Molten gold or copper creeps over the hot tungsten strip that heats it, and this part must keep the melt on the floor of the strip's trough, at 1200 °C and briefly 1500 °C, in vacuum. From the centre of the floor's upper face, the trough has 45 degree walls 1.0 mm high, 19.05 x 9.3 mm with 2 mm corners at half height; flat floor reaches 8.5 mm lengthwise and 3.6 mm sideways. Crosswise 45 degree shoulders peak 2.15 mm up at 13.1 mm and run out into the flat ends at 16.4 mm. The strip is 0.25 mm thick and 12.7 mm wide, with 1.25 mm radii in hollows and 1.5 mm on crests. Beside the trough it is 11.9 mm wide up to 7 mm from the centre, then flares to full width at 10.75 mm, with 30 mm radii where the flare starts. At least 0.8 cm² of floor must stay bare to heat the melt, and everything beyond 21.25 mm from the centre must stay bare for the electrode clamps. Yearly need: 3,000.

Alumina is not wetted by these melts and stands the heat. A loose liner would have to match every bend of the strip, so I plasma spray the alumina onto the blasted tungsten through masks. It follows the surface and needs no adhesive that could outgas.

The layer is 0.25 mm thick and covers walls, rims and shoulders out to 16.5 mm from the centre. There its edge lies on flat metal just past the shoulder bends, well short of the clamps. The window is 16.5 x 6.35 mm, or 1.05 cm² of bare floor. Its edge also lies on the flat, 0.46 mm from the side bends and 0.26 mm from the end bends, so the mask can sit down tight. The border is closed on all four sides, because one gap would let the melt out.

Alumina expands more than tungsten, by about 0.4 % at 1200 °C, so the coat's life under repeated heating must be tested.

The model, in CadQuery:

```python
"""Barrier. The alumina layer on walls, rims and shoulders, which keeps the melt on the floor.

The origin is on the strip's underside, SHEET below the centre of the floor's upper face; Y runs lengthwise.
"""

from math import cos, radians, tan
import cadquery as cq

LENGTH = 82.5
WIDTH = 12.7
SHEET = 0.25
BEND_R = 5 * SHEET  # least inside radius for tungsten
TROUGH_L = 19.05  # length, width and corners half way up its walls
TROUGH_W = 9.3
CORNER_R = 2
DEPTH = 2.4  # from the coated shoulders down to the bare floor
BRIM = 4 * SHEET
ANGLE = 45
LEDGE = 1.35  # level land between brim and shoulder, before rounding
WAIST = 11.9
WAIST_L = 14  # of their straight edges
FLARE_L = 21.5  # where they have flared to the strip's width
FLARE_R = 30
COAT = 0.25  # on the upper face only
COAT_L = 33
WINDOW_L = 16.5
WINDOW_W = 6.35
SLOPE = radians(ANGLE)
MID_R = BEND_R + SHEET / 2
APEX = DEPTH - COAT + MID_R * (1 / cos(SLOPE) - 1)
HEEL = (TROUGH_L + BRIM / tan(SLOPE)) / 2 + LEDGE
CREST = HEEL + (APEX - BRIM) / tan(SLOPE)
TOE = CREST + APEX / tan(SLOPE)


def trough_edges(z):
    """Selects the trough's outline at a height."""
    x, y = TROUGH_W / 2 + BRIM, TROUGH_L / 2 + BRIM
    return cq.selectors.BoxSelector((-x, -y, z - SHEET / 2), (x, y, z + SHEET / 2))


def form(level):
    """A block whose top is the metal's underside (level 0), its upper face, or the alumina's."""
    shift = (level - SHEET / 2) * tan(SLOPE / 2)  # of a shoulder's feet
    lining = max(level - SHEET, 0) * tan(SLOPE / 2)  # by which the alumina narrows the trough
    hollow_r, round_r = BEND_R + SHEET - level, BEND_R + level
    # Rim, shoulders and tabs
    side = [(LENGTH, -DEPTH), (LENGTH, level), (TOE + shift, level),
            (CREST, level + APEX + shift * tan(SLOPE)), (HEEL - shift, level + BRIM)]
    block = (
        cq.Workplane("YZ")
        .polyline(side + [(-y, z) for y, z in reversed(side)]).close()
        .extrude(WIDTH, both=True)
        .edges("|X")
        .filter(lambda e: abs(e.Center().y) < LENGTH / 2 and e.Center().z < level + 1.5 * BRIM)
        .fillet(hollow_r)
        .edges(">Z").fillet(round_r)
    )
    # Trough: sunk straight down, which thins the metal of its walls
    grow = BRIM / 2 / tan(SLOPE) - lining
    mouth = (
        cq.Sketch()
        .rect(TROUGH_W + 2 * grow, TROUGH_L + 2 * grow)
        .vertices().fillet(CORNER_R + grow)
    )
    trough = (
        cq.Workplane("XY", origin=(0, 0, level + BRIM))
        .placeSketch(mouth)
        .extrude(-BRIM, taper=90 - ANGLE)
    )
    # Blends round its floor and its brim
    return (
        block.cut(trough)
        .edges(trough_edges(level)).fillet(hollow_r)
        .edges(trough_edges(level + BRIM)).fillet(round_r)
    )


def layer(low, high):
    """What lies between two levels of the form, within the strip's outline."""
    outline = (
        cq.Workplane("XY")
        .polyline([(0, 0), (WAIST / 2, 0), (WAIST / 2, WAIST_L / 2), (WIDTH / 2, FLARE_L / 2),
                   (WIDTH / 2, LENGTH / 2), (0, LENGTH / 2)])
        .close()
        .extrude(2 * DEPTH)
        .edges("|Z")
        .edges(cq.selectors.NearestToPointSelector((WAIST / 2, WAIST_L / 2, DEPTH)))
        .fillet(FLARE_R)
        .mirror("YZ", union=True)
        .mirror("XZ", union=True)
    )
    return outline.intersect(form(high)).cut(form(low))


# Masks keep the tabs and the window bare
coated = (
    cq.Workplane("XY")
    .rect(2 * WIDTH, COAT_L)
    .rect(WINDOW_W, WINDOW_L)
    .extrude(2 * DEPTH)
)

result = layer(SHEET, SHEET + COAT).intersect(coated)
```
